- Locks the sliding plate that holds a server rail to its front post; pressed down, it frees the plate.
- Datum: the lower face of a zinc boss, with a 4.6 bore 5.6 long above it.
- The plate is 1.5 thick and slides 0.1 below the boss. It has a 7.8 hole leading into a 4.8 slot.
- Locked, the plate pushes sideways with up to 500 N. Freed, its slot must run past the pin.
- A plastic button sits on top: its hub ends 5.7 above the datum, and its top is at 9.2.
- A leaf spring pushes up from below, at a slight slant.
- 200,000 a year.

Two diameters do the locking. A 7.5 collar fills the plate's hole, and a 4.5 shank passes its slot. The collar is 2.2 long, so it reaches through the plate; sunk 1.6, it lies below and the plate runs over it.

The 500 N acts about 0.95 below the boss. That bends the shank with 500 × 0.95 / 8.9 = 53 MPa and presses the bore's edge with about 100 MPa, which zinc carries.

The shape has no undercut, so it is cold-headed from C10C wire and zinc plated: the collar is upset, and a 2.5 stub extruded and knurled for the button. The stub starts at the hub's end and stops 0.6 below the button's top.

The collar's underside is slightly conical, so the slanted leaf pushes near the axis and the pin does not jam.

The model, in CadQuery:

```python
"""Lock pin."""

import cadquery as cq

PAD_Z = -8
BUTTON_TOP = 1.2
LOCK_D = 4.5
LOCK_COLLAR_D = 7.5
LOCK_COLLAR_L = 2.2
STUB_D = 2.5
HUB_L = 3.5


def turned(profile):
    """A round piece from its (radius, z) corners."""
    return (
        cq.Workplane("XZ")
        .polyline([(0, profile[0][1]), *profile, (0, profile[-1][1])])
        .close()
        .revolve(360, (0, 0), (0, 1))
    )


r, stub, collar, low = LOCK_D / 2, STUB_D / 2, LOCK_COLLAR_D / 2, -LOCK_COLLAR_L
seat, top = BUTTON_TOP - HUB_L - PAD_Z, BUTTON_TOP - 0.6 - PAD_Z

result = turned([(1, low), (collar, low + 0.4), (collar, -0.3), (collar - 0.3, 0), (r, 0), (r, seat - 0.3), (r - 0.3, seat),
                 (stub, seat), (stub, top - 0.4), (stub - 0.2, top)])
```
